We need a seat for the breaker and the terminal block inside a steel tap-off box; 2,000 a year, dry, air at 50 °C.

Datum is the breaker's middle and the outside of the box's 1.2 mm back. The breaker's base must stand 50 mm in front. It is held from the front by M5 screws at 100 mm left and right, 22.5 up and down. The block sits on the same level. Its 4.8 mm screws come from behind, at 177 and 233 mm right, 27.5 above and 82.5 below.

The back offers M5 studs 88 mm left and 268 right, each at 43 above and 55 below. An upright earth bar ends 116 mm left, and another lies 130 mm below. A clamp screw with a 16 mm seal, 63 mm left and 85.5 above, must stay reachable.

Allow 250 N downward on the breaker, 50 mm in front of its base. The seat must be bonded to the earthed back.

The job is a level platform 50 mm off the back that carries 250 N and is earthed. I bend it from 2 mm galvanised sheet. The zinc stays bare, so serrated nuts on the studs bond it without a lead.

The seat is 370 x 174 mm on two legs. The right foot turns outward, where its nuts are easy to reach. The left one has to turn inward, because the earth bar stands only 1 mm away. Two 20 mm holes in the seat let a socket through to its nuts.

Rims 14 mm deep along top and bottom stiffen the long span between the legs. The top edge, 67 mm above the breaker's middle, stays 10 mm below the clamp screw's seal.

The load tips the seat forward: 250 x 100 / 98 = 255 N, shared by the two upper studs.

Four 7.1 mm holes take pressed-in M5 nuts, so the breaker can be screwed on from the front alone.

The model, in OpenSCAD:

```openscad
// Breaker plate. Its left foot turns inward, clear of the earth bar; two holes let a socket through to it.
// The origin is the middle of the lower edge of the box's back, on its outside; x is to the right, z up and -y to the front.
// The breaker's middle is at x = KNOB_X, z = KNOB_Z.

$fn = 96;

SHEET = 1.2;
PLATE = 2;
STUD = 5;  // flush clinch studs in the back: M5 needs a sheet of 1.0, and the powder coat seals their heads
KNOB_X = -117;
KNOB_Z = 241;
PITCH = 45;
SEAT = 50;
SEAT_X = [-232, 138];
SEAT_Z = [134, 308];
FOOT = 22;
STANDOFF_D = 7.1;
CASE_SCREWS = [for (a = [-1, 1], b = [-1, 1]) [a * 100, b * PITCH / 2]];
SEAT_STUDS = [for (x = [SEAT_X[0] + 27, SEAT_X[1] + 13], z = [186, 284]) [x, z]];
LANE = 55;
BLOCK_X = 88;
BLOCK_Z = KNOB_Z - LANE / 2;  // middle of the four lanes
BLOCK_SCREWS = [for (a = [-1, 1], b = [-1, 1]) [BLOCK_X + a * 28, b * LANE]];

left = SEAT_X[0];
right = SEAT_X[1];
low = SEAT_Z[0];
high = SEAT_Z[1];
foot = -SHEET - PLATE;
fold = 2 * PLATE;

function moved(places, x, y) = [for (p = places) p + [x, y]];

function heading(a, b) = (b - a) / norm(b - a);
function leftward(u) = [-u[1], u[0]];

// One skin of the sheet, at a distance d to the left of the line through points
function skin(points, t, r, d) =
    let (n = len(points), steps = $fn / 4)
    [
        points[0] + d * leftward(heading(points[0], points[1])),
        for (i = [1 : n - 2])
            let (
                u = heading(points[i - 1], points[i]),
                v = heading(points[i], points[i + 1]),
                turn = sign(cross(u, v)),
                radius = r + (turn > 0 ? t : 0),
                centre = points[i] + radius * (v - u)
            )
            for (k = [0 : steps])
                let (a = 90 * k / steps)
                centre + (radius - turn * d) * (u * sin(a) - v * cos(a)),
        points[n - 1] + d * leftward(heading(points[n - 2], points[n - 1]))
    ];

// Section of a sheet that lies left of the line through points, with square bends of inside radius r
module bent(points, t, r) {
    inner = skin(points, t, r, t);
    polygon(concat(
        skin(points, t, r, 0),
        [for (i = [len(inner) - 1 : -1 : 0]) inner[i]]
    ));
}

// Holes along y, at places in x and z
module holes(y, d, places, reach = 12) {
    translate([0, y, 0])
        rotate([90, 0, 0])
            for (p = places)
                translate(p)
                    cylinder(d = d, h = 2 * reach, center = true);
}

line = [
    [left + 40, -SHEET], [left, -SHEET], [left, -SEAT],
    [right, -SEAT], [right, foot], [right + FOOT, foot]
];
rims = [[14 - SEAT, high], [-SEAT, high], [-SEAT, low], [14 - SEAT, low]];

difference() {
    union() {
        translate([0, 0, (low + high) / 2])
            linear_extrude(height = high - low - 2 * (fold + 1), center = true)
                bent(line, PLATE, PLATE);
        translate([(left + right) / 2, 0, 0])
            rotate([90, 0, 90])
                linear_extrude(height = right - left - 2 * fold, center = true)
                    bent(rims, PLATE, PLATE);
    }
    holes(0, STUD + 1, SEAT_STUDS);
    holes(-SEAT, 20, [SEAT_STUDS[0], SEAT_STUDS[1]]);
    holes(-SEAT, STANDOFF_D, moved(CASE_SCREWS, KNOB_X, KNOB_Z));
    holes(-SEAT, 5.5, moved(BLOCK_SCREWS, 0, BLOCK_Z));
}
```
